Everything in an 18 kg benchtop robot stands on this part. We need 30 a year. x runs from the rear beam's middle, y forward from its rear face; sizes in mm.

Screwed on from below:
- beam, M5: y 32.5 at x −190, −130, 20, 100, 190; y 57.5 at x −190, 50, 190
- platform legs, M4: x −247 and −55 at y 195.5 and 448; x −206 and −84 at y 278
- head post, M5: x −151 and −139, y 398.5
- plate store, M5: (243, 268), (243, 421), (93, 421)

From above come four M3 studs of a circuit board, at x −161.5 and −62.5, y 344.5 and 361.5. Six rubber feet take M5 screws at x −228, 0 and 228, y 26 and 395. A flat cable, 21 wide, rises from below at x −145, y 250 to 290. Stay within x ±270 and y −10 to 470. It is wiped with solvent.

One flat plate joins every foot and post, so the posts share one level face and nothing has to be welded and straightened. I laser-cut it from 6 mm 6061, then drill and tap it; a new outline costs no tool. It is powder-coated.

Six millimetres gives an M5 foot screw more than six turns of thread, so the feet need no nuts. The beam, legs and posts get clearance holes, because their screws come from below.

The plate spans x −258 to 256 and y −4 to 460, which takes in every post. Behind y 90 it narrows to 480 mm. Three windows with 12 mm corner radii lie between the rows of screws and take out about 0.9 kg (55,700 mm² x 6 mm). The left one, x −190 to −100 and y 215 to 310, also lets the flat cable up. Only the six feet and the circuit board's four studs get threads. Nothing else screws into the plate, so any more would be drilled and tapped for nothing.

CAD program (build123d, mm):

```python
"""Base plate."""

import math
from build123d import *

ZP = (0, 0, 1)
ZM = (0, 0, -1)
CUT = Mode.SUBTRACT
UNDER = (Align.CENTER, Align.CENTER, Align.MAX)


def grid(xs, ys, zs):
    """Every point of a pattern; a single number stands for one row."""
    xs, ys, zs = (v if isinstance(v, (tuple, list)) else (v,) for v in (xs, ys, zs))
    return [(x, y, z) for x in xs for y in ys for z in zs]


def pair(middle, apart):
    return (middle - apart / 2, middle + apart / 2)


def moved(points, way, by):
    return [tuple(p + w * by for p, w in zip(point, way)) for point in points]


PITCH = {2: 0.4, 2.5: 0.45, 3: 0.5, 4: 0.7, 5: 0.8}  # ISO 261 coarse
CLEAR = {2: 2.4, 2.5: 2.9, 3: 3.4, 4: 4.5, 5: 5.5}  # ISO 273 medium
CAP_HEAD = {2: 3.8, 3: 5.5, 4: 7, 5: 8.5}  # ISO 4762
SUNK_HEAD = 2.24  # ISO 10642, times the thread
PROFILE_25 = (25, 6.5, 2.2, 8, 5)
STATION_Y = 328
SHAKER_X = -145
FOOT_H = 20
BASE_T = 6
BASE_Z = FOOT_H + BASE_T
BASE_REAR_W, BASE_X, BASE_Y, BASE_STEP_Y = 480, (-258, 256), (-4, 460), 90
BASE_WINDOWS = [((-190, -100), (215, 310)), ((-25, 65), (120, 370)), ((115, 215), (120, 370))]
FEET_X = (-228, 0, 228)
FEET = grid(FEET_X, (26, 395), FOOT_H)
PLINTH_Y = 45  # middle of the 25 x 50 slot profile under the beam
PLINTH_PORTS = pair(PLINTH_Y, PROFILE_25[0])
RIB_X = (-190, -130, 20, 100)
STUB_X = 190
SPINE_SCREWS, FLOOR_SCREWS = grid((*RIB_X, STUB_X), PLINTH_PORTS[0], FOOT_H), grid((-190, 50, 190), PLINTH_PORTS[1], FOOT_H)
STATION_PLUGS = {"ribbon": (21, 13), "w motor": (50, 19), "w home": (63, 19), "shaker": (78, 19), "shelf": (93, 19)}
LEG_X = (-247, -55)
LEG_Y = (195.5, 448)
LEGS = [(x, y) for x in LEG_X for y in LEG_Y] + [(x, STATION_Y - 50) for x in pair(SHAKER_X, 122)]  # four at the platform's corners, two between them
STATION_BOARD = (108, 26)
STATION_BOARD_AT = (SHAKER_X - STATION_PLUGS["ribbon"][0], 340)
STATION_HOLES = [(4.5, 4.5), (STATION_BOARD[0] - 4.5, 4.5), (4.5, STATION_BOARD[1] - 4.5), (STATION_BOARD[0] - 4.5, STATION_BOARD[1] - 4.5)]
POST_Y = (83, 108)
POST_FOOT = (46, 25, 45)
POST_FOOT_SCREWS = grid(pair(0, 12), POST_Y[0] - POST_FOOT[1] / 2, FOOT_H)
HOTEL_POSTS = [(243, 268), (243, 421), (93, 421)]


def aim(point, way):
    """The place at a point whose -z looks along way."""
    return Location(Plane(origin=point, z_dir=tuple(-w for w in way)))


def drilled(points, way, d, depth):
    with Locations(*[aim(p, way) for p in points]):
        Cylinder(d / 2, depth, align=UNDER, mode=CUT)


def countersunk(points, way, d):
    with Locations(*[aim(p, way) for p in points]):
        Cone(0, d / 2, d / 2, align=UNDER, mode=CUT)


def tapped(points, way, m, depth, blind=True):
    """A thread at its major diameter; a blind one is drilled three pitches deeper and ends in the drill's point."""
    drilled(points, way, m, depth)
    if blind:
        core, deep = m - PITCH[m], depth + 3 * PITCH[m]
        drilled(points, way, core, deep)
        with Locations(*[aim(p, way) for p in moved(points, way, deep)]):
            Cone(0, core / 2, 0.3 * core, align=UNDER, mode=CUT)


def clearance(points, way, m, depth, counterbore=0, sunk=None):
    """A clearance hole; sunk is how far a countersunk head lies under the face."""
    drilled(points, way, CLEAR[m], depth)
    if counterbore:
        drilled(points, way, math.ceil(CAP_HEAD[m] + 0.2), counterbore)
    if sunk is not None:
        countersunk(points, way, SUNK_HEAD * m + 2 * sunk)


STATION_POSTS = [(STATION_BOARD_AT[0] + u, STATION_BOARD_AT[1] + v, BASE_Z) for u, v in STATION_HOLES]

half = BASE_REAR_W / 2
with BuildPart() as base:
    with BuildSketch(Plane.XY.offset(FOOT_H)) as outline:
        Polygon((-half, BASE_Y[0]), (half, BASE_Y[0]), (half, BASE_STEP_Y), (BASE_X[1], BASE_STEP_Y + 40), (BASE_X[1], BASE_Y[1]),
                (BASE_X[0], BASE_Y[1]), (BASE_X[0], BASE_STEP_Y + 40), (-half, BASE_STEP_Y), align=None)
        fillet(outline.vertices(), 3)
        for xs, ys in BASE_WINDOWS:
            with Locations((sum(xs) / 2, sum(ys) / 2)):
                RectangleRounded(xs[1] - xs[0], ys[1] - ys[0], 12, mode=CUT)
    extrude(amount=BASE_T)
    tapped(FEET, ZP, 5, BASE_T, blind=False)
    tapped(STATION_POSTS, ZM, 3, BASE_T, blind=False)
    clearance(SPINE_SCREWS + FLOOR_SCREWS + [(x, y, FOOT_H) for x, y in HOTEL_POSTS] + [(SHAKER_X + x, STATION_Y + y, z) for x, y, z in POST_FOOT_SCREWS], ZP, 5, BASE_T)
    clearance([(x, y, FOOT_H) for x, y in LEGS], ZP, 4, BASE_T)

result = base.part
```
